Each valve cartridge in a high-pressure water pump sits in a pocket that needs a removable closure. The port is tapped M24 × 1.5 to at least 12.5 mm from its face, and its mouth is bored 25.25 mm wide and 3 mm deep for an O-ring of 22 × 2 mm. The cartridge's top, about 16.7 mm across, lies 12.5 mm below the face, and the closure has to hold it down. Neighbouring ports are 44 mm apart. Pressure pulses up to 290 bar in cold water, and a contractor must be able to undo it at the roadside with a common tool. With six in a pump, that makes 6,000 a year.

Pressure acts over the whole 25.25 mm mouth, so the closure holds 501 mm² × 29 MPa = 14.5 kN. About 7 mm of full M24 thread carries it. Taking half the 23 mm pitch cylinder as metal, that is some 57 MPa of shear.

Free-cutting brass C360 stands the water and turns quickly from hexagon bar, which matters at 6,000 a year. The bar's 30 mm flats become the head, 10 mm high, and a normal socket fits between neighbours 44 mm apart.

Under the head, a 22 mm neck 3 mm long carries the O-ring. The gap to the bore is 1.6 mm, so the 2 mm cord is squeezed by about a fifth. Below the thread a 17 mm nose reaches 12.5 mm down and meets the cartridge as the head comes home. The head has a shallow dish in its top.

CAD program (FreeCAD, mm):

```python
"""Valve cap."""

from math import cos, radians, sin, tan

import FreeCAD as App
import Part
from FreeCAD import Vector

M24 = (24, 1.5, 22.5)
LEAD, LEAD_ANGLE = 0.6, 30  # the chamfer at the dish's mouth: its width, and its angle to the axis
LEAD_L = LEAD / tan(radians(LEAD_ANGLE))
NECK_L = 3
THREAD_END = 11
PLUG_L = 12.5
CAP_AF = 30
CAP_H = 10
COLLAR_H = 1.5  # the round collar under the hexagon


def stepped(steps, leads=()):
    """The outline of a hole of (diameter, depth) steps. The diameters in leads begin with a lead-in."""
    points = []
    top = 0
    for d, depth in steps:
        if d in leads:
            points += [(d + 2 * LEAD, top), (d, top + LEAD_L)]
        else:
            points.append((d, top))
        points.append((d, depth))
        top = depth
    return points


def plug_end(thread, nose, end=PLUG_L):
    """The outline of a plug below its head: nose, thread and O-ring neck."""
    d = thread[0]
    return [(nose, -end), (nose, -THREAD_END), (d - 2, -THREAD_END), (d, 1 - THREAD_END), (d, -NECK_L), (d - 2, -NECK_L), (d - 2, 0)]


def crown(af, height):
    """The outline that a hexagon head is chamfered to."""
    corners = af / cos(radians(30))
    middle = (COLLAR_H + height) / 2
    # the two chamfer cones run on past the corners until they meet
    widest = af + (corners - af) * (height - middle) / (af / 20)
    return [(af, COLLAR_H), (widest, middle), (af, height)]


CAP_END, CAP_DISH = plug_end(M24, 17), [(21, 2.5), (11, 3)]


def spin(outline):
    """Revolves (diameter, z) points, closed along the axis."""
    points = [(0, outline[0][1]), *[(d / 2, z) for d, z in outline], (0, outline[-1][1])]
    # drawn towards +Y, so that the seam meets the middle of a hexagon flat and splits no chamfer
    wire = Part.makePolygon([Vector(0, r, z) for r, z in points + points[:1]])
    return Part.Face(wire).revolve(Vector(0, 0, 0), Vector(0, 0, 1), 360)


def holes(body, steps, *places, leads=()):
    """Stepped holes of (diameter, depth) that go in against each place's z axis."""
    drill = spin([(d, -z) for d, z in stepped(steps, leads)])
    for place in places:
        body = body.cut(drill.translated(Vector(*place)))
    return body


def hex_plug(outline, af, height):
    """Turned from hexagon bar."""
    r = af / 2 / cos(radians(30))
    corners = [Vector(r * cos(radians(a)), r * sin(radians(a)), 0) for a in range(0, 360, 60)]
    bar = Part.Face(Part.makePolygon(corners + corners[:1])).extrude(Vector(0, 0, height + 1))
    head = bar.common(spin(crown(af, height)))
    return spin(outline + [(af, 0), (af, COLLAR_H)]).fuse(head)


cap = hex_plug(CAP_END, CAP_AF, CAP_H)
cap = holes(cap, CAP_DISH, (0, 0, CAP_H), leads=CAP_DISH[0][:1])

result = cap
Part.show(result)
```
